Once a stator slot is full of wire, something has to close its mouth, so that no wire slips into the rotor's gap or touches the tooth tips. That is this part's job.

Measured from the motor's axis, the tooth tips end at radius 51.8, and the mouth between them is 2.4 mm wide. The slot is lined on both flanks with 0.25 mm film up to the tips. Between the linings there are 3.7 mm at the tips, and 0.17 mm more for each millimetre outward. The iron is 225 mm long and the lining stands out 3 mm at each end. The part slides in from the end over the packed wires, and resin then fixes it. It sees a 300 V bus and up to 155 °C, where the thermistors in the winding heads trip the drive. Quantity: 108,000 a year, 36 to a motor.

A flat strip would close the mouth, but a wire at its edge would lie next to the iron. So I fold the strip into a U. Its base spans the mouth and its legs run 3.5 mm outward, inside the lining. Within the slot, any path from wire to tooth tip must then creep 3.5 mm between two sheets. At the ends it runs round the wedge's end and back along the 3 mm that stands out.

The material is 0.25 mm aramid paper. It costs the copper little room. It is cut and creased on a steel-rule die and then folded, so that it holds its shape while it is pushed in. PET film of the same thickness would not take the heat: it is class B, for 130 °C, and falls 25 °C short. The paper is class H like the wire, for 180 °C. The lining and the phase insulation need the same cure, so I am asking their designers to change from PET film to this paper, also 0.25 mm thick. The wedge is drawn for a lining of that thickness.

The legs spread with the slot, from 3.7 mm at the base to 4.3 mm at their ends, and bear on the lining. The bends have a 0.5 mm outside radius. At 231 mm the wedge ends flush with the lining and covers the wires to the same point.

CAD program (OpenSCAD, mm):

```openscad
// Slot wedge.

$fn = 96;

STACK_L = 225;
SLOTS = 36;
SLOT_PITCH = 360 / SLOTS;
TOOTH_W = 4.8;
SLOT_FROM = 51.8;
SLOT_TO = 72;
FLANK = SLOT_PITCH / 2;                       // the teeth have parallel flanks, and the slots a round bottom
SLOT_CENTRE = (SLOT_TO + TOOTH_W / 2) / (1 + sin(FLANK));
SLOT_R = SLOT_TO - SLOT_CENTRE;
FILM_T = 0.25;                                // the wedge's aramid paper, class H, is as thick as the liner
LINER_PLAY = 0.02;
LINER_OUT = 3;
LINER_L = STACK_L + 2 * LINER_OUT;
LINER_FROM = SLOT_FROM + LINER_PLAY;          // the liner runs up to the tooth tips
LINED = LINER_PLAY + FILM_T;
WEDGE_LAP = 3.5;                              // the wedge is a U whose legs lie inside the liner's: the creepage from wire to iron
WEDGE_TO = LINER_FROM + WEDGE_LAP;
TRIM = 1;                                     // the legs are drawn longer by this, then cut square at WEDGE_TO

function polar(r, angle) = [r * cos(angle), r * sin(angle)];

// Where a flank runs into the round bottom.
function slot_tangent(inset) = [SLOT_CENTRE, 0] + polar(SLOT_R - inset, 90 + FLANK);

// Half the slot's width at this radius.
function slot_half(r, inset) =
    let (p = slot_tangent(inset))
    p[1] - (p[0] - r) * tan(FLANK);

// What the wedge's U encloses, taken in from its outside.
module wedge_face(inset) {
    root = LINER_FROM + inset;
    end = WEDGE_TO + TRIM;
    bend_r = 2 * FILM_T - inset;
    root_y = slot_half(root, LINED + inset);
    end_y = slot_half(end, LINED + inset);
    offset(r = bend_r)
        offset(delta = -bend_r)
            polygon([[root, -root_y], [end, -end_y], [end, end_y], [root, root_y]]);
}

module wedge() {
    linear_extrude(height = LINER_L)
        intersection() {
            difference() {
                wedge_face(0);
                wedge_face(FILM_T);
            }
            translate([WEDGE_TO - 2 * WEDGE_LAP, -SLOT_R])
                square([2 * WEDGE_LAP, 2 * SLOT_R]);
        }
}

wedge();
```
